Two latches hold a breaker's racking beam in its cubicle, and an earthing bar may move only when both are home. A tappet between the bar and each latch slide enforces this.

Heights are from the beam's underside. The tappet moves upright in a 12.2 mm bore that starts at 22 mm and ends at 47 mm. Below it, the bar's 4 mm wide edge lies at 15 mm and ramps up to 21 mm over 14 mm of travel. Above it, the slide's lower edge is at 41 mm. At home a notch there, up to 47 mm high, stands over the tappet; one of its flanks slopes 6 mm in 9. The slide must run freely while the bar is back and be locked once the bar has moved.

If a latch is not home, 80 N on the bar presses the tappet up with 80 x 14 / 6, about 190 N. A locked handle pushes it sideways with 80 N. Dusty, greased yearly; 2,000 a year.

Length decides whether this interlock works. At 25 mm, the tappet's top rests at 40 mm, 1 mm below the slide, which can then move. Lifted 6 mm, it stands at 46 mm: 5 mm inside the notch and 1 mm short of its roof. If the slide is away from home, the tappet rises only 1 mm before it meets the slide's edge, and the bar stops on its ramp.

The diameter is 12 mm, for 0.2 mm of play in the bore. Strength does not govern: 190 N over 113 mm² is under 2 MPa. Wear does, because a narrow ramp rubs the foot, so I turn it from C45 bar, which resists denting better than mild steel. It is tumbled and zinc plated.

Both ends have 1.5 mm chamfers. The lower one rides onto the ramp; the upper one finds the notch and lets the sloping flank press a stuck tappet down. With both ends alike, it cannot be fitted upside down.

CAD program (CadQuery, mm):

```python
"""Tappet. The earthing bar's ramp lifts it; the sloping flank of the slide's notch presses it down.

z = 0 is its foot, which rests 15 mm above the beam's underside.
"""

import cadquery as cq

TAPPET_D = 12
TAPPET_L = 25
TAPPET_CHAMFER = 1.5

result = (
    cq.Workplane("XY")
    .circle(TAPPET_D / 2)
    .extrude(TAPPET_L)
    .edges("%CIRCLE")
    .chamfer(TAPPET_CHAMFER)
)
```
